Needed: a lid for the two electrical boxes on a robot's base, 800 a year. One box holds 400 V terminals.

- The box's opening is 111 × 145 mm, and its centre is the datum. The rim round it is about 132 × 155 mm; across the width it reaches 64.5 mm from the datum on the connector side and 67.5 mm on the other. The two boxes have their connectors on opposite sides, and take the same lid.
- Four M4 screws at ±60 and ±69.5 mm.
- Under the lid lies a soft gasket of the rim's size, 132 × 155 mm with 7 mm corners, centred on the datum. Distance rings at the screws hold the lid 2 mm above the rim. The gasket pushes back with 260 N, spread round the rim.
- Between screws the lid may bow by 0.3 mm at most, or the gasket loses its squeeze.
- It must conduct, so that serrated washers under its screws can earth it.
- Coolant spray and dust, IP65. Nothing limits its thickness outward.

Stiffness between the screws sets the thickness. The gasket's 260 N over some 540 mm of rim is 0.48 N/mm. Along the 139 mm span, a 30 mm strip of 3 mm steel bows 5 × 0.48 × 139⁴ / (384 × 210,000 × 67.5) = 0.16 mm. At 1.5 mm it would bow eight times as much, 1.3 mm, and the joint would open. So the lid is 3 mm DC01 sheet, which also conducts for earthing.

It stays flat: with this thickness no folded edge is needed, and one laser cut finishes the shape. The outline is 132 × 155 mm with 7 mm corners, so it covers the gasket and has no sharp points. Centred on the opening, it fits both boxes, and stands 1.5 mm past the rim on the connector side. The four holes are 4.5 mm, normal clearance for M4. Powder coating protects it from coolant, and the serrated washers bite through the coat.

The part in CadQuery (millimetres):

```python
"""Box lid."""

import cadquery as cq

CLEARANCE = {3: 3.4, 4: 4.5, 5: 5.5, 6: 6.6, 8: 9, 10: 11, 12: 13.5, 16: 17.5}
BOX_SIZE = (135, 155, 95)
LID_SHEET = 3


def corners(wide, high):
    return tuple((a * wide / 2, b * high / 2) for a, b in ((1, 1), (-1, 1), (-1, -1), (1, -1)))


LID_SCREWS = corners(BOX_SIZE[0] - 15, BOX_SIZE[1] - 16)

lid = (
    cq.Workplane("XY")
    .rect(BOX_SIZE[0] - 3, BOX_SIZE[1])
    .extrude(LID_SHEET)
    .edges("|Z")
    .fillet(7)
)

result = lid.cut(
    cq.Workplane("XY")
    .pushPoints(LID_SCREWS)
    .circle(CLEARANCE[4] / 2)
    .extrude(LID_SHEET)
)
```
